Design the spindle on which a glass lifter's frame turns by hand.

Datum is the underside of a 12 mm base plate with a 50.2 mm hole; the spindle is fixed in it and points toward the glass. Two bronze bushes turn on it, 0 to 17 mm and 29 to 46 mm from the datum. Pressed in, they close slightly below their 50 mm bore. A 76 mm retaining cap seats on the spindle's end, 46.3 mm from the datum. It has a 9.9 mm pilot, 3 mm long, and four M8 x 25 screws on a 15 mm radius through 8 mm of cap.

At twice the rated load the frame and glass weigh 16.6 kN. With the pane upright this acts crosswise, 66 mm from the datum; flat, it pulls along the spindle, away from the base. Above the base 15 mm is free. Outdoors, greased, 200 a year.

The two positions of the pane ask for different things. Upright, the spindle is a short cantilever. A bush runs against the base's underside, so the weld goes round the head on the far side, and the spindle is loose in the 12 mm of hole between. The lever is therefore 66 + 12 = 78 mm: 16.6 kN × 78 mm = 1.3 kNm at the head. On a 49.86 mm journal that is 106 MPa, so plain S355 is enough, and it welds well. The diameter leaves 0.14 mm under the bushes' nominal bore, part of which their press fit takes up.

Flat, the load pulls the spindle out through the base. A 60 mm head, 6 mm high, bears on the plate's far side, so the weld doesn't carry that pull alone. At the other end each M8 screw takes a quarter, 4.2 kN. The threads are 20 mm deep for the 17 mm of screw that reaches them. A 10 mm bore, 4 mm deep, centres the cap.

It is turned from bar, a little long. Once it is welded in, its end is faced to 46.3 mm from the base, which leaves the bushes 0.3 mm of end play.

The model, in CadQuery:

```python
"""Spindle."""

import math
import cadquery as cq


def sin(degrees):
    return math.sin(math.radians(degrees))


def cos(degrees):
    return math.cos(math.radians(degrees))


SPINDLE_D, SPINDLE_PLAY, SPINDLE_HEAD_D, SPINDLE_HEAD_H = 50, 0.14, 60, 6
HUB_L = 40
HUB_Z = 23
FLANGE_T = 3
END_PLAY = 0.3
SPINDLE_Z = HUB_Z - FLANGE_T - END_PLAY  # the cap is screwed hard on the spindle's end, whose length sets the end play
PILOT_D = 10
PILOT_L = 3
CAP_SCREW_R = 15
CAP_THREAD_L = 20
CAP_DRILL_L = 24
CAP_SCREWS = [(CAP_SCREW_R * cos(a), CAP_SCREW_R * sin(a)) for a in range(45, 360, 90)]
BASE_Z = HUB_Z + HUB_L + FLANGE_T
BASE_T = 12
BASE_TOP = BASE_Z + BASE_T


def half_section(*points):
    """Half the section of a round piece, as (diameter, z)."""
    return cq.Workplane("XZ").polyline([(d / 2, z) for d, z in points]).close()


SPINDLE_L = BASE_TOP - SPINDLE_Z


def spindle_blank(stock=0):
    """z = 0 at the finished end of the journal, which is turned `stock` long."""
    d, head = SPINDLE_D - SPINDLE_PLAY, SPINDLE_L + SPINDLE_HEAD_H
    return half_section(
        (0, -stock), (d - 2 - 2 * stock, -stock), (d, 1), (d, SPINDLE_L), (SPINDLE_HEAD_D, SPINDLE_L),
        (SPINDLE_HEAD_D, head - 1), (SPINDLE_HEAD_D - 2, head), (0, head),
    ).revolve(360, (0, 0), (0, 1))


pilot = cq.Workplane("XY").circle(PILOT_D / 2).extrude(PILOT_L + 1)
drills = cq.Workplane("XY").pushPoints(CAP_SCREWS).circle(6.8 / 2).extrude(CAP_DRILL_L)
threads = cq.Workplane("XY").pushPoints(CAP_SCREWS).circle(8 / 2).extrude(CAP_THREAD_L)

result = spindle_blank().cut(pilot).cut(drills).cut(threads)
```
